Four of these, 120 a year, carry the 3 kg head of an outdoor insect lamp above its base, and must hold it against sideways jolts of 3 g. The seats in base and head, both of PA12, are 295 mm apart, each with a 5.5 mm hole on the rod's axis for an M5 screw, which reaches 6.5 mm into the rod below and 10 mm above. Guiding sockets of 8.4 mm bore, 14 mm deep below and 10 mm above, leave 271 mm of rod free. The rods stand 146 mm from the lamp's axis, and a ring at 4 kV with a 131 mm outer radius must stay at least 10 mm away from them.

The ring leaves 15 mm to the rod's axis, and 10 mm of that must stay air, so the rod can be 10 mm thick at most. I take 8 mm, which leaves 11 mm and fits the 8.4 mm sockets.

A 3 g jolt on the head gives 88 N, or 22 N a rod. With both ends held, the bending moment is 22 x 271 / 2 = 2,980 N mm. That is 59 MPa in a solid 8 mm rod and 70 MPa where the upper thread runs 2 mm past its socket, and the rods' bending moves the head about 1 mm. The soft PA12 seats also let the rods lean until they touch their sockets: 0.2 mm in 14 mm, or 4 mm over the rod's length, so the head can move about 5 mm in all.

Bright 304 stainless bar already has its diameter and finish and won't rust, so the rod is only sawn to 295 mm and tapped. Both ends have M5 threads, 10 mm deep below and 12 mm above. The screws pull the square-cut ends onto their seats, so the length of the rods alone sets the height of the head.

The model, in CadQuery:

```python
"""Lamp rod, upright on its own axis; z is the height above the ground, so its lower end lies at 745."""

import cadquery as cq

PITCH = {3: 0.5, 4: 0.7, 5: 0.8, 6: 1.0, 8: 1.25, 10: 1.5, 12: 1.75}
CORE = {3: 2.5, 4: 3.3, 5: 4.2, 6: 5.0, 8: 6.8, 10: 8.5, 12: 10.2}
LAMP_ROD_D = 8
LAMP_ROD_Z = (745, 1040)


def tap(body, face, d, depth):
    """Blind metric threads, drilled three pitches deeper."""
    body = body.faces(face).workplane().hole(d, depth)
    return body.faces(face).workplane().hole(CORE[d], depth + 3 * PITCH[d])


def make_lamp_rod():
    rod = (
        cq.Workplane("XY", origin=(0, 0, LAMP_ROD_Z[0]))
        .circle(LAMP_ROD_D / 2)
        .extrude(LAMP_ROD_Z[1] - LAMP_ROD_Z[0])
    )
    rod = tap(rod, "<Z", 5, 10)
    return tap(rod, ">Z", 5, 12)


result = make_lamp_rod()
```
